Hinge pin for the suspension of a robotic mower. The same pin serves three pivots on each machine, so 9,000 are needed a year.

All sizes are from the pin's middle.

- It passes through the two walls of a fork with reamed holes of 10 mm. The walls are about 4 mm thick, and their outer faces lie up to 32.9 mm from the middle.
- Between them a part swings on two polymer bushes of 10.03 mm bore, centred about 24 mm from the middle.
- Load across the pin: up to 1 kN, shared by both ends. The swing is at most 12°.
- Free room beyond the fork: to 45 mm from the middle.
- It must go in from one end after the springs are compressed, stay in place, and come out again for new bushes.
- Mud, fertiliser and hosing, without grease.

Polymer bushes without grease want a smooth shaft that doesn't rust, so I choose stainless 303, which also turns well. The pin is grooved, then ground to 9.95 mm. That leaves 0.05 mm in the fork and 0.08 mm in the bushes.

Half the load acts about 7 mm from the middle of a fork wall: 500 x 7 = 3.5 N m. On a 9.95 mm round that is 36 MPa, which is low for this steel.

A head at one end would need thicker bar. Instead there is a groove at each end for a standard E-clip, 8 mm at its floor. The clips stand 66 mm apart, just outside the fork, so the grooves lie beyond the bending and the pin has a little end float. With both ends alike it can't go in the wrong way round.

It is 76 mm long, and 0.6 mm chamfers lead it through the bushes.

The model, in CadQuery:

```python
"""Pivot pin."""

import cadquery as cq

LEAD_IN = 0.6
PIN_D = 10
PIN_HALF = 38
CLIP_Y = 34
PIN_CLIP = (8, 16, 1)
PIN_PLAY = 0.05


def ring(bore, d, z0, z1):
    return cq.Workplane("XY", origin=(0, 0, z0)).circle(d / 2).circle(bore / 2).extrude(z1 - z0)


def pin_profile(start, end, d=PIN_D):
    r = d / 2 - PIN_PLAY / 2
    return [(r - LEAD_IN, start), (r, start + LEAD_IN), (r, end - LEAD_IN), (r - LEAD_IN, end)]


PIVOT_CLIPS = (-CLIP_Y, CLIP_Y - 1)
start = -PIN_HALF
end = PIN_HALF
clips = PIVOT_CLIPS
d = PIN_D
clip = PIN_CLIP

piece = (
    cq.Workplane("XZ")
    .polyline([(0, start), *pin_profile(start, end, d), (0, end)])
    .close()
    .revolve(360, (0, 0, 0), (0, 1, 0))
)
for z in clips:
    piece = piece.cut(ring(clip[0], d + 2, z - 0.025, z + clip[2] + 0.025))

result = piece
```
